This is the middle of a servo motor's case. It holds the stator, carries its heat to still air and keeps both end shields in line. We need 400 a year.

The front face is z = 0, the rear 118.
- Stator stack: 100.18 ± 0.05 mm across, from z = 31 to 87, put in from the rear. A nose 3.8 mm wide, at 0 degrees (+X), reaches 50.6 mm from the axis. The stack must not turn under 11 N m, up to 145 °C.
- Coil heads: 92 mm across, 19.5 beyond each end of the stack; keep 3 mm away.
- Shields: 115 mm square, with a 101.99 mm spigot, 8 long, and an O-ring.
- Four M5 tie screws on a 132 mm circle at 45 degrees.
- A 3 mm dowel in each end, radius 58, -45 degrees, 5.5 deep.
- A rating plate, 25 mm wide, is glued along one side.

The section is the same from end to end, so I extrude it in 6063 and machine only the fits. A round shell of 111 mm leaves 5.5 mm of wall round the stack. Six ribs a side, 2.4 mm thick, fill out the 115 mm square and add cooling surface. The middle pair leave 27.6 mm between them for the plate.

The bore is 100 mm, so the stack shrinks in by 0.18 mm. Aluminium outgrows steel here by 0.0011 mm a kelvin, which leaves 0.04 mm at 145 °C for the mean pair. At z = 31 a 98 mm bore stops the stack and still clears the copper by 3 mm. A broached way takes the nose, which still holds if the loosest pair lets go near 120 °C.

Both ends open to 102 mm for 8.5 mm, with a lead-in for the O-ring. Corner lugs hold the tie screws' 7 mm ways, left as extruded.

The model, in build123d:

```python
"""Ribbed housing."""

import math
from build123d import *

LIGHT_PRESS = 0.02  # the dowels' press fit, on the diameter
LEAD = 0.5  # lead-in chamfer
CORD_LEAD_D, CORD_LEAD_L = 1.2, 1.5  # the cone that eases an O-ring into its bore
SQUARE = 115
CORNER = 10.5
FRONT_T = 12
HOUSING_L = 118
SHELL_D = 111
RIB_AT, RIB_T, RIB_R = (15, 24, 33), 2.4, 1  # ribs, from the middle of each side
LUG_W = 17
HOUSING_AT = FRONT_T
SPIGOT_D = 102
SPIGOT_L = 8
TIE_CIRCLE = 132
TIE_WAY_D = 7  # as extruded: it leaves the screw 1 mm a side for the profile's tolerance
CLOCK_D = 3
CLOCK_R = 58
CLOCK_ANGLE = -45
STACK_AT = 43
STATOR_D = 100
STATOR_STOP_D = 98
NOSE_WAY_W = 4
NOSE_WAY_TOP = 50.8
UP = (Align.CENTER, Align.CENTER, Align.MIN)


def polar(radius, angle):
    return radius * math.cos(math.radians(angle)), radius * math.sin(math.radians(angle))


def circle_of(diameter, count, start):
    return [polar(diameter / 2, start + k * 360 / count) for k in range(count)]


TIE_HOLES = circle_of(TIE_CIRCLE, 4, 45)
CLOCK_HOLE = polar(CLOCK_R, CLOCK_ANGLE)


def resolved(profile):
    """A profile with its corners worked out: (diameter, z, radius of the arc that ends there, positive if it turns left in the r-z plane)."""
    points, out = [Vector(p[0] / 2, p[1]) for p in profile], []
    for k, (p, here) in enumerate(zip(profile, points)):
        if len(p) == 2:
            out.append((*p, 0))
            continue
        back, on = (points[k - 1] - here).normalized(), (points[(k + 1) % len(points)] - here).normalized()
        run = -p[2] if p[2] < 0 else p[2] / math.tan(math.acos(back.dot(on)) / 2)
        a, b = here + back * run, here + on * run
        out += [(2 * a.X, a.Y, 0), (2 * b.X, b.Y, math.copysign(max(p[2], 0), on.cross(back).Z))]
    return out


def section(profile):
    """The closed half section of a turned piece."""
    points = resolved(profile)
    with BuildSketch(Plane.XZ) as half:
        with BuildLine():
            for (d0, z0, _), (d1, z1, radius) in zip(points, points[1:] + points[:1]):
                if radius:
                    RadiusArc((d0 / 2, z0), (d1 / 2, z1), -radius)
                elif math.dist((d0, z0), (d1, z1)) > 1e-6:
                    Line((d0 / 2, z0), (d1 / 2, z1))
        make_face()
    return half.sketch


def octagon(width, corner):
    with BuildSketch() as outline:
        Rectangle(width, width)
        chamfer(outline.vertices(), corner)
    return outline.sketch


MOUTH_L = SPIGOT_L + 0.5
STATOR_STOP = STACK_AT - HOUSING_AT
HOUSING_FRONT_BORE = [(SPIGOT_D + CORD_LEAD_D, 0), (SPIGOT_D, CORD_LEAD_L), (SPIGOT_D, MOUTH_L), (STATOR_STOP_D, MOUTH_L)]
HOUSING_REAR_BORE = [(STATOR_STOP_D, STATOR_STOP), (STATOR_D, STATOR_STOP), (STATOR_D, HOUSING_L - MOUTH_L, -LEAD),
                     (SPIGOT_D, HOUSING_L - MOUTH_L), (SPIGOT_D, HOUSING_L - CORD_LEAD_L), (SPIGOT_D + CORD_LEAD_D, HOUSING_L)]
CLOCK_DEEP = 6


def housing_outline():
    """The extruded section: a round shell, six ribs a side and four corner lugs."""
    with BuildSketch() as outline:
        Circle(SHELL_D / 2)
        with Locations(*[(side * at, 0) for at in RIB_AT for side in (-1, 1)]):
            Rectangle(RIB_T, SQUARE)
        with Locations(*[(0, side * at) for at in RIB_AT for side in (-1, 1)]):
            Rectangle(SQUARE, RIB_T)
        for angle in (45, 135):
            Rectangle(2 * SQUARE, LUG_W, rotation=angle)
        add(octagon(SQUARE, CORNER), mode=Mode.INTERSECT)
        fillet(outline.vertices(), RIB_R)
    return outline.sketch


with BuildPart() as housing:
    extrude(housing_outline(), amount=HOUSING_L)
    revolve(section([(0, 0), *HOUSING_FRONT_BORE, *HOUSING_REAR_BORE, (0, HOUSING_L)]), axis=Axis.Z, mode=Mode.SUBTRACT)
    Box(NOSE_WAY_TOP, NOSE_WAY_W, HOUSING_L, align=(Align.MIN, Align.CENTER, Align.MIN), mode=Mode.SUBTRACT)
    with Locations(*TIE_HOLES):
        Cylinder(TIE_WAY_D / 2, HOUSING_L, align=UP, mode=Mode.SUBTRACT)
    with Locations((*CLOCK_HOLE, CLOCK_DEEP / 2), (*CLOCK_HOLE, HOUSING_L - CLOCK_DEEP / 2)):
        Cylinder((CLOCK_D - LIGHT_PRESS) / 2, CLOCK_DEEP, mode=Mode.SUBTRACT)

result = housing.part
```
